- Grips the jacket of a panel lead inside the 4 mm DC plug of a rooftop solar inverter. A 100 N pull on the lead must not reach the contact.
- Heights run from the gland nut's back face into the plug.
- Lead: jacket 5.7 mm, supplied between 5.4 and 6.1. It leaves through the nut's 6.7 mm hole.
- Nut: 45° inner cone, 6.7 mm wide at height 1 and 8.7 mm at height 2. Turning it must not twist the lead.
- Plug body: bore starts at height 2.4, 9.76 mm wide, and narrows to 9.68 mm at height 6. Two opposite keyways, 1.7 mm wide and 10.8 mm across, end at height 6.2.
- A rubber seal starts at height 6 and has to be pushed by a flat face. Its end spans 6.7 to 8.6 mm.
- Outdoors, -40 to 65 °C.
- Eight per inverter, 1,600,000 a year.

The nut's turning has to become an inward bite on the jacket and a straight push on the seal. One moulded PA6 ring does both, and PA6, once it has taken up moisture, is tough enough for claws that bend at their roots.

- **Claws:** five, each taking 100 / 5 = 20 N. Once closed, their noses lie on the nut's 45° cone. A pull on the lead drags them further into that cone, so the grip tightens.
- **Bite:** the closed claws measure 5.3 mm inside at their tips, 0.2 mm into a 5.7 mm jacket on each side, and still bite 0.12 mm at the end of a 1.5 mm land.
- **Slots:** 1 mm wide at the band and 1.8 mm at the tips. Closing the tips from 6.7 mm to 5.0 mm, for the thinnest lead, takes 1.7π / 5 = 1.07 mm out of each, so they never shut. Slots of 1 mm all along would.
- **Band:** the last 1.5 mm is unslit. It ties the claws together and presses on the seal with a flat face from 7.0 to 9.4 mm.
- **Keys:** two, 1.5 mm wide and 10.6 mm across, slide in the keyways and stop the ring from turning with the nut.
- **Gate:** it sits on a flat, so its stub clears the bore.
- **Opening:** the claws are moulded open, because at their closed 5.3 mm they would be 0.8 mm too tight to thread over a 6.1 mm jacket. They leave 6.2 mm free at the narrowest and 6.7 mm at the tips. Their noses are 8.5 mm wide and enter the nut's 8.7 mm cone, which bends each claw 12° inward. The claws' outside stays upright, within 9.4 mm: if it leaned outward too, it would be 10.3 mm wide and wouldn't enter the plug's 9.76 mm bore.
- **Roots:** closing on the thinnest lead moves each claw's tip (6.7 - 5.0) / 2 = 0.85 mm inward. On a claw 3.3 mm long and 1.4 mm thick, this strains the root by about 1.5 × 1.4 × 0.85 / 3.3² = 16%. PA6 dry from the mould yields at about 4% and could crack there; with about 2.5% water in it, it yields only near 20%. So the rings are conditioned to that moisture before assembly. Whether the claws then close without cracks is still to be tried on the first mouldings.

CAD program (FreeCAD, mm):

```python
"""DC claw ring as moulded, with its claws open; the nut closes them on the lead."""

from math import radians, tan
import FreeCAD as App
import Part
from FreeCAD import Vector

DRAFT = 1.5
CORE_DRAFT = 3
BORE_DRAFT = 0.6
DC_CABLE = 5.7
NOOK = 0.4
PV_BORE = 9.6
CLAW_TIP = 1.2
CLAW_END = 6
GATE_FLAT = 0.5
CLAW_LAND, CLAW_BAND, CLAW_WALL, CLAW_SLOT, CLAW_BITE, DC_CLAWS, KEY_SPAN, KEY_WIDTH = 1.5, 1.5, 1.2, 1, 0.2, 5, 10.6, 1.5
CLAW_SWING = 12  # degrees by which the nut bends each claw inward
FIT = 0.2


def lean(length, angle=DRAFT):
    return length * tan(radians(angle))


def taper(length, angle=BORE_DRAFT):
    """What a drafted diameter gains over that length."""
    return 2 * lean(length, angle)


def polygon(*points):
    """A flat face with these corners."""
    return Part.Face(Part.makePolygon([*points, points[0]]))


def turned(*profile):
    """A body of revolution about z, from corners (diameter, z)."""
    face = polygon(*[Vector(d / 2, 0, z) for d, z in profile])
    return face.revolve(Vector(0, 0, 0), Vector(0, 0, 1), 360)


def gate_flat(wall, z, slope=0):
    """The block beyond a flat that keeps a gate's stub off the wall at that x."""
    block = Part.makeBox(wall, 4 * wall, 4 * wall, Vector(0, -2 * wall, -2 * wall))
    normal = Vector(1, 0, lean(slope, BORE_DRAFT))
    block.Placement = App.Placement(Vector(wall - GATE_FLAT, 0, z), App.Rotation(Vector(1, 0, 0), normal))
    return block


cable = DC_CABLE
bore = PV_BORE
start = CLAW_TIP
end = CLAW_END
claws = DC_CLAWS
keys = KEY_SPAN

outside, band = bore - FIT, end - CLAW_BAND
# Open, the claws let a 6.1 mm jacket through; their outside stays upright, to enter the plug's bore
swing = taper(band - start, CLAW_SWING)
grip, nose = cable - 2 * CLAW_BITE + swing, cable + 1.4 + swing
neck = grip + taper(CLAW_LAND, CORE_DRAFT) - taper(CLAW_LAND, CLAW_SWING)
# The noses are steeper than the nut's 45 degree cone, and lie on it once they have swung in
cone = start + lean((outside - nose) / 2, 45 + CLAW_SWING)
mouth = (CLAW_SLOT + taper(band - start) + swing / 2) / 2
ring = turned((grip, start), (nose, start), (outside - taper(band - cone), cone), (outside, band), (outside, end),
              (outside - 2 * CLAW_WALL, end), (neck, start + CLAW_LAND))

x = cable / 4
blade = polygon(Vector(x, -mouth, start), Vector(x, mouth, start),
                Vector(x, CLAW_SLOT / 2, band), Vector(x, -CLAW_SLOT / 2, band)).extrude(Vector(bore, 0, 0))
nooks = [e for e in blade.Edges if abs(e.CenterOfMass.z - band) < 1e-6 and e.Length > 2 * CLAW_SLOT]
blade = blade.makeFillet(NOOK, nooks)
ring = ring.cut([blade.rotated(Vector(0, 0, 0), Vector(0, 0, 1), (180 + 360 * i) / claws) for i in range(claws)])
ring = ring.cut(gate_flat(bore / 2, band, -1))

# Two keys keep the nut from twisting the cable
ring = ring.multiFuse([Part.makeBox(KEY_WIDTH, CLAW_WALL, CLAW_BAND, Vector(-KEY_WIDTH / 2, y, band))
                       for y in (-keys / 2, keys / 2 - CLAW_WALL)])

result = ring.removeSplitter()
Part.show(result)
```
